Room air must not creep round the wall, floor and roof panels of a dry cabinet. One seal is needed for each of these four panels.

- Panel edge: 3 mm thick, 304 x 342 mm over all, with a 7 x 7 mm notch at each corner.
- The panel fills an opening of 292 x 330 mm and laps 6 mm into grooves in the frame. The grooves are 5 mm wide and 7 mm deep, centred on the panel.
- Corner blocks close the grooves in line with the opening's edges, 1 mm from the panel's notches. The seal must close this gap too.
- The seal goes onto the panel first. Wall panels then slide about 350 mm down the grooves with soapy water, and the seal must stay in place.
- Along the straight sides, nothing may show beyond the grooves.
- Pressure across the seal: up to 300 Pa.
- 5 to 40 °C, mild detergent, years under squeeze.
- 8,000 a year.

The seal has to go round four notched corners without a gap, so I mould it as one closed loop. A strip cut from a length would need a joint and would not follow the notches. EPDM stays elastic from 5 to 40 °C and tolerates detergent. The loop stretches over the panel.

The section is a U with 0.8 mm lips. Over the 3 mm panel it measures 4.6 mm, so the lips run free in the 5 mm groove. Only a rib on each lip touches. The ribs are 0.5 mm high and bring the width to 5.6 mm, so each is squeezed by 0.3 mm. They taper from 1 mm to 0.3 mm, which keeps the sliding force low. The U reaches 6.8 mm into the groove and leaves 0.2 mm behind it.

At the notches the rubber is 1.3 mm thick in a 1 mm gap, again 0.3 mm of squeeze. The loop's inner corners are rounded to 5 mm. With square corners the lips would shrink to about 0.4 mm there and tear.

The model, in CadQuery:

```python
"""Side seal."""

import cadquery as cq

SIZE = 400
DEPTH = 362
FRAME = 35
OPENING, SPAN = SIZE - 2 * FRAME, DEPTH - 2 * FRAME
PANEL_T = 3
LAP = 6
NOTCH_GAP = 1
LIP, RIB_H, RIB_ROOT, RIB_TIP, RIB_AT, SEAL_R = 0.8, 0.5, 1, 0.3, 1.5, 5


def panel(width, thickness, edge=0, notch=0):
    """Laps into four grooves and is notched round the corner mouldings; a seal stands out from its edges and notches."""
    across = cq.Workplane("XY").box(
        width + 2 * (LAP + edge), OPENING - 2 * (NOTCH_GAP - notch), thickness
    )
    along = cq.Workplane("XY").box(
        width - 2 * (NOTCH_GAP - notch), OPENING + 2 * (LAP + edge), thickness
    )
    return across.union(along)


width = SPAN
notch = 1.3

face = PANEL_T / 2 + LIP
half = [(RIB_TIP / 2, -face - RIB_H), (RIB_ROOT / 2, -face), (RIB_ROOT / 2, face), (RIB_TIP / 2, face + RIB_H)]
section = half + [(-x, z) for x, z in half[::-1]]

opening = cq.Workplane("XY").box(width, OPENING, 2 * face).edges("|Z").fillet(SEAL_R)
part = panel(width, 2 * face, LIP, notch).cut(opening)

for plane, across, along in (("YZ", OPENING, width), ("XZ", width, OPENING)):
    for at in (-across / 2 - RIB_AT, across / 2 + RIB_AT):
        rib = (
            cq.Workplane(plane)
            .polyline([(at + x, z) for x, z in section])
            .close()
            .extrude(along / 2 - NOTCH_GAP + notch, both=True)
        )
        part = part.union(rib)

result = part.cut(panel(width, PANEL_T))
```
